A lift's cable loop runs in corrugated plastic conduit. Each end of the loop has to be held against a flat metal face, and this part does that.

- Conduit: 28.5 mm outside, lying straight along the face where it is held.
- Face: two M5 threads, 38 mm apart, one on each side of the conduit's axis. On one of the two faces the thread is only 6 mm deep and open behind.
- The conduit must neither slide nor turn as the loop rolls through 400 mm of lift, and must not be crushed or cut.
- Load: the loop's weight and pull, below 10 N.
- Clean room: no flaking coat.
- 240 a year.

The load is small, so the grip on the conduit sets the shape. A channel 28.5 mm wide and 27.9 mm high takes the conduit and presses it 0.6 mm against the face. That doesn't flatten the corrugations, but it doesn't surely hold them either. In a smooth channel only friction would keep the conduit from sliding: at a friction of 0.2 on two sides, a pull of 10 N needs a squeeze of 10 / (2 × 0.2) = 25 N. A conduit only 0.3 mm under size loses half the nip and lies loose at the sides, and 18 mm of so springy a tube then presses back with just a few newtons. So a rib crosses the channel's round crown at mid-thickness, 1.2 mm wide and 1.5 mm high, with a straight edge 12.7 mm long. The fitter slides the conduit along until the rib drops into a valley, which is about 2 mm deep, so the rib doesn't press on its floor. It is left standing when the crown is milled 8.4 mm deep from each side. The nip then has only to stop the conduit from turning, which the pull hardly drives.

I profile the part from acetal plate. It needs no coating, is kind to the conduit and mills cleanly, and 240 a year don't pay for a mould. But for the rib, the whole outline is one flat contour, 50 × 33 mm, cut 18 mm thick.

Over the conduit 5.1 mm of material remains. The two legs are 10.75 mm wide and stand on the metal face, so the screws clamp the legs and can't crush the conduit further. The Ø5.5 screw holes run the full 33 mm through the legs and are drilled in a jig, because only 2 mm is left between hole and channel.

CAD program (build123d, mm):

```python
"""Conduit saddle. Presses the conduit, which runs along z, onto the face y = 0."""

from build123d import *

CONDUIT_D = 28.5
SADDLE = (50, 33, 18)
SADDLE_SCREWS = 38
SADDLE_NIP = 0.6
SADDLE_RIB = (1.2, 1.5)  # width and height; it drops into a valley of the conduit
CLEAR = {3: 3.4, 4: 4.5, 5: 5.5, 6: 6.6, 8: 9}
DOWN = (Align.CENTER, Align.CENTER, Align.MAX)
OVER = Rot(180, 0, 0)
FACING = {"+x": Rot(0, 90, 0), "-x": Rot(0, -90, 0), "+y": Rot(-90, 0, 0), "-y": Rot(90, 0, 0), "+z": Rot(0, 0, 0), "-z": OVER}


def on(points, z, facing="+z"):
    """Places on a level face; their own z looks out of it."""
    return [Pos(x, y, z) * FACING[facing] for x, y in points]


def drilled(places, d, depth):
    with Locations(*places):
        Cylinder(d / 2, depth, align=DOWN, mode=Mode.SUBTRACT)


with BuildPart() as saddle:
    with BuildSketch():
        Rectangle(*SADDLE[:2], align=(Align.CENTER, Align.MIN))
        SlotOverall(2 * (CONDUIT_D - SADDLE_NIP), CONDUIT_D, rotation=90, mode=Mode.SUBTRACT)
    extrude(amount=SADDLE[2] / 2, both=True)
    with Locations((0, CONDUIT_D - SADDLE_NIP - SADDLE_RIB[1], 0)):  # the rib; its ends and back run on into the crown
        Box(CONDUIT_D / 2, 2 * SADDLE_RIB[1], SADDLE_RIB[0], align=(Align.CENTER, Align.MIN, Align.CENTER))
    drilled(on([(s * SADDLE_SCREWS / 2, SADDLE[1]) for s in (-1, 1)], 0, "+y"), CLEAR[5], SADDLE[1])

result = saddle.part
```
